Two chain idlers hang outside a housing's 4 mm outer wall and need a firm mounting between them and that wall. Heights are from the floor and lengths from the vertical plane midway between the idlers. Their M20 bolts are 178.5 mm to either side at a height of 407.8 mm, and the chain runs 65 mm out from the wall. Each idler turns the chain through a right angle, with a pull of up to 8.8 kN. A folded cover, 860 mm long, closes over the idlers. The underside of its roof is at 591 mm, and it needs support along its whole length. The bolts pass through the cover's outer side, 105 mm from the wall, which holds their head ends. They screw into 60 mm tapped discs, 20 mm thick, which are welded to the mounting's back and stand in 80 mm holes in the wall. The housing's wall starts at 330 mm and ends 240 mm to one side of the middle. Wet, with ammonia; 60 a year.

At a right-angle turn the two chain pulls add up to 8.8 × 1.41 = 12.4 kN. Acting 65 mm from the wall, that is 0.8 kN m at each idler, far too much for a hole in 4 mm sheet. A thick plate welded to the wall takes it from the bolt and the cover together, and spreads it over a large area.

I use 12 mm stainless 304, laser cut to 860 × 256 mm. The length matches the cover, so the plate also carries the cover where it runs 190 mm past the end of the wall. The top edge meets the roof's underside at 591 mm. The lower edge is at 335 mm, 5 mm above the wall's own edge.

The two bolt holes are 20.4 mm, a close fit over the M20 bolts' threads, so that the idlers stay in line with the chain. The plate has no folds and is symmetrical, so one drawing serves both sides of the machine.

The part in OpenSCAD (millimetres):

```openscad
// Idler box back. Thick, as it leads the chain's overhung pull into the housing's outer wall.

$fn = 96;

WALL_T = 4;
HEAVY_T = 12;
CHAIN_16B_PITCH = 25.4;  // ISO 606
DRIVE_TEETH = 24;
IDLER_TEETH = 20;

function pitch_radius(pitch, teeth) = pitch / 2 / sin(180 / teeth);

TRAVEL_Z = 1500;
OMEGA_RISE = 43;
IDLER_Y = pitch_radius(CHAIN_16B_PITCH, DRIVE_TEETH) + pitch_radius(CHAIN_16B_PITCH, IDLER_TEETH);
IDLER_Z = TRAVEL_Z - OMEGA_RISE * CHAIN_16B_PITCH;
IDLER_BOX_L = 860;
IDLER_BOX_Z = [335, 595];
SIDES = [-1, 1];

module span(x, y) {
    translate([x[0], y[0]])
        square([x[1] - x[0], y[1] - y[0]]);
}

// Round holes, to be cut from a profile.
module holes(d, points) {
    for (point = points)
        translate(point)
            circle(d = d);
}

module back() {
    rotate([90, 0, 90])
        linear_extrude(height = HEAVY_T)
            difference() {
                span([-IDLER_BOX_L / 2, IDLER_BOX_L / 2], [IDLER_BOX_Z[0], IDLER_BOX_Z[1] - WALL_T]);
                holes(20.4, [for (t = SIDES) [t * IDLER_Y, IDLER_Z]]);
            }
}

back();
```
